- Connects a pin of a grill's plate to a lead in its plug-in control. Three such contacts (live, neutral, earth) also hold the control in by friction, so 180,000 are needed a year.
- Datum: x = 0 where the pin enters, z = 0 on the seat.
- Pin: 4 mm round, axis at z = 5.5, its last 3 mm tapered to 2.4 mm. The tip reaches x = 10, on the earth pin x = 13.
- Seat in the case: 4.95 mm wide and 12.3 mm long, with walls 2.3 mm high; a bar above at z = 8.1.
- Behind the seat, above z = 2.3, there is room for a lead to be welded on.
- Current 9.6 A. At least 10 N of contact force on each side of the pin.
- About 170 °C in long use; plugged and unplugged at every meal.

The clip is a U of mill-hardened beryllium copper strip (C17200, temper TM02), 0.4 mm thick, nickel-plated. A progressive die folds up both jaws in one station, with an inside radius of 0.8 mm, two thicknesses, so the spring strip does not crack.

The jaws stand 3.45 mm apart, so a 4 mm pin spreads each by 0.275 mm. Counting the bending of jaw and floor, that gives about 22 N a side and a stress of 22 × 5.3 / 0.32 = 364 MPa at the foot. With friction of 0.2, three new clips hold the control with some 26 N.

The clip is 12 mm long and 8 mm high, which fits the seat and stays 0.1 mm under the bar. Spread by the pin, it is 4.8 mm wide and still free to move. A tail 6 mm long runs back from the top of one jaw for the lead.

Phosphor bronze, the usual strip for such clips, is a spring material only up to about 100 °C. It would start at about 19 N a side, and in long use at 170 °C it can lose over half of that, which leaves less than the 10 N that is needed, and a loose contact overheats. Beryllium copper is stiffer, and it keeps most of its 22 N at 170 °C. The grip must still be checked after ageing. The lead is welded on under extraction, as beryllium fume harms the lungs.

The model, in OpenSCAD:

```openscad
// Socket clip. A spring clip whose jaws stand closer than the pin is thick.

$fn = 96;

PIN_D = 4;
SOCKET_T = 0.4;  // beryllium copper, as phosphor bronze goes slack at 170 C
SOCKET_R = 0.8;
SOCKET_L = 12;
SOCKET_JAW = 6.8;
SOCKET_TAIL = 6;
SOCKET_GAP = PIN_D - 0.55;

top = SOCKET_T + SOCKET_R + SOCKET_JAW;
inner = SOCKET_GAP / 2;
outer = inner + SOCKET_T;
bend = SOCKET_R + SOCKET_T;  // outside radius
eps = 0.01;

// flat-topped section with both bottom corners rounded about height bend
module trough(half_width, r, height) {
    hull() {
        for (side = [-1, 1])
            translate([side * (half_width - r), bend])
                circle(r = r);
        translate([-half_width, bend])
            square([2 * half_width, height - bend]);
    }
}

module clip() {
    rotate([90, 0, 90])
        linear_extrude(height = SOCKET_L)
            difference() {
                trough(outer, bend, top);
                trough(inner, SOCKET_R, top + eps);
            }
}

// the wire is welded to this tail
module tail() {
    translate([SOCKET_L - eps, inner, top - 4])
        cube([SOCKET_TAIL + eps, SOCKET_T, 4]);
}

union() {
    clip();
    tail();
}
```
